The upper cymbal of a hi-hat hangs from a hollow stem, and this part locks that stem to the pull rod at any height. The rod is 6.35 mm steel and passes right through. The stem's upper end is an M10 x 1 spigot 14 mm long above a 12.5 mm shoulder, joined for good.

The grip comes from an eye bolt that the rod also passes through. Its eye is 10 mm across and reaches 7 mm behind and 6 mm in front of the rod's axis; its M6 shank ends 34 mm in front, with a 12 mm washer and a wing nut. A firm hand at 1.5 Nm pulls it with 1,250 N. A stamp on the pedal tries to slide the part along the rod with about 300 N. Stage use, sweat; 8,000 a year.

The eye bolt should pull the rod sideways against this part, so the head needs a rod bore crossed by a pocket for the eye. Die-cast zinc gives both shapes in one small piece; the bore and thread are machined afterwards, and it is chromed.

The rod bore is 6.5 mm, leaving 0.15 mm. The pocket, 10.8 mm across at its mouth, comes in from behind, 28 mm above the stem's shoulder. That keeps it clear of the spigot's hole, which is threaded for 16 mm and ends at 18. The rod is then pressed against the bore both above and below the eye.

The pocket stops 7.5 mm in front of the axis, so the eye can draw about 1.4 mm before it bottoms. A 14 mm boss carries on to 14 mm and takes the washer, with a rib joining it to the body.

At 1,250 N, two contacts with friction of 0.15 hold about 375 N against 300. That margin is modest and needs testing.

The part in OpenSCAD (millimetres):

```openscad
// Clutch head.

$fn = 96;

DRAFT = 1;
CLUTCH_BORE = 6.5;
CLUTCH_SPIGOT = 10;
SPIGOT_L = 14;
HEAD_R = 9;
HEAD_H = 38;
HEAD_EYE_Z = 28;
HEAD_FACE = 14;
HEAD_POCKET = 10.4;
HEAD_DIMPLE_D = 3.5;
HEAD_DIMPLE_AT = [4, -5, 20.5];
EYE_BOLT_HEAD = [-7, 6];

machined = true;

eps = 0.01;

function unit(v) = v / norm(v);

// The arc that rounds the convex corner p between a and b, counterclockwise.
function fillet(a, p, b, r, n = 24) =
    let (
        u = unit(a - p),
        v = unit(b - p),
        half = acos(u * v) / 2,
        c = p + unit(u + v) * r / sin(half),
        t = p + u * r / tan(half) - c,
        start = atan2(t[1], t[0])
    )
    [for (i = [0:n]) let (w = start + (180 - 2 * half) * i / n) c + r * [cos(w), sin(w)]];

// A half section of (radius, height), revolved about z.
module half_section(points) {
    rotate_extrude() polygon(points);
}

module spine_profile() {
    a = [4, 1];
    b = [7, 1];
    c = [HEAD_FACE - 0.5, 7];
    d = [HEAD_FACE - 0.5, HEAD_H + 2];
    e = [4, HEAD_H + 2];
    polygon(concat([a, b], fillet(b, c, d, 9), fillet(c, d, e, 2), fillet(d, e, a, 2)));
}

module spine(half_width = 3, taper = 5) {
    rotate([90, 0, 0])
        hull()
            for (side = [0, 1])
                mirror([0, 0, side]) {
                    linear_extrude(eps) spine_profile();
                    translate([0, 0, half_width - eps])
                        linear_extrude(eps)
                            offset(delta = -half_width * tan(taper)) spine_profile();
                }
}

module eye(r, h) {
    translate([0, 0, HEAD_EYE_Z]) rotate([0, 90, 0]) cylinder(r = r, h = h);
}

module pocket() {
    depth = HEAD_R + EYE_BOLT_HEAD[1] + 1.5;
    r = HEAD_POCKET / 2 + 0.2;
    translate([-HEAD_R, 0, HEAD_EYE_Z])
        rotate([0, 90, 0])
            cylinder(r1 = r, r2 = r - depth * tan(DRAFT), h = depth);
}

module dimple() {
    translate(HEAD_DIMPLE_AT)
        rotate([90, 0, 0])
            cylinder(r1 = HEAD_DIMPLE_D / 2, r2 = HEAD_DIMPLE_D / 2 + 0.2, h = HEAD_R);
}

module head() {
    difference() {
        union() {
            half_section([
                [0, 0], [HEAD_R, 0], [HEAD_R, 13], [7.8, 15],
                [7.8, HEAD_H - 4], [6.5, HEAD_H - 2.5], [0, HEAD_H - 2]
            ]);
            spine();
            eye(7, HEAD_FACE);
        }

        eye(3.2, HEAD_FACE + eps);
        pocket();
        dimple();

        if (machined) {
            cylinder(d = CLUTCH_BORE, h = 100, center = true);
            translate([0, 0, -eps]) cylinder(d = CLUTCH_SPIGOT, h = SPIGOT_L + 2 + eps);
            translate([0, 0, -eps]) cylinder(r = CLUTCH_SPIGOT / 2 - 0.5, h = SPIGOT_L + 4 + eps);
        }
    }
}

head();
```
